A 381 mm propeller sits on top of a drone motor and is held by two M3 button-head screws. A part is needed under the screw heads to press the hub down evenly.

- Screws: 6 mm to each side of the rotor's axis, heads 5.7 mm across, 10 mm long under the head.
- Hub: 3.5 mm thick, with a flat round top 21 mm in diameter. The motor's 4 mm shaft ends 0.5 mm below that top.
- At least 4 mm of each screw must reach the motor's thread.
- Load: 20 N of thrust lifts the propeller against this part.
- Speed: 6,000 rpm, so it must not upset the balance.
- Users remove it often, outdoors.
- Volume: 2,000 a year.

At 6,000 rpm the safe shape is a round one, concentric with the rotor. I turn a plain disc from 6061 aluminium and drill it.

Its diameter is 20 mm, which lies on the hub's 21 mm top with 0.5 mm to spare all round. The screw heads reach 8.85 mm from the axis, so they rest on the disc completely.

The thickness is 2 mm. With 3.5 mm of hub, a 10 mm screw then has 4.5 mm left for the motor's thread, above the 4 mm asked. The 20 N of thrust is 10 N a screw, which a 2 mm disc spreads over the hub without trouble.

Two 3.2 mm holes, opposite each other at 6 mm, keep it balanced. The upper rim has a 0.4 mm chamfer for the fingers that handle it. A shallow 4 mm spot marks the centre.

The part in FreeCAD (millimetres):

```python
"""Prop washer."""

import FreeCAD as App
import Part
from FreeCAD import Vector

M3_CLEAR = 3.2
EDGE = 0.4  # broken edges and lead-ins
PROP_SCREWS = 12
WASHER_D, WASHER_T, WASHER_SPOT = 20, 2, (4, 0.3)


def quad(*points):
    """Each point with its mirror images about both axes."""
    return sorted({(sx * x + 0.0, sy * y + 0.0) for x, y in points for sx in (1, -1) for sy in (1, -1)})


PROP_HOLES = quad((PROP_SCREWS / 2, 0))

washer = Part.makeCylinder(WASHER_D / 2, WASHER_T)
top_edges = [e for e in washer.Edges if abs(e.CenterOfMass.z - WASHER_T) < 1e-4]
washer = washer.makeChamfer(EDGE, top_edges)

spot = Part.makeCylinder(WASHER_SPOT[0] / 2, WASHER_SPOT[1] + 1, Vector(0, 0, WASHER_T - WASHER_SPOT[1]))
holes = [Part.makeCylinder(M3_CLEAR / 2, WASHER_T + 2, Vector(x, y, -1)) for x, y in PROP_HOLES]
washer = washer.cut([spot] + holes)

result = washer
Part.show(result)
```
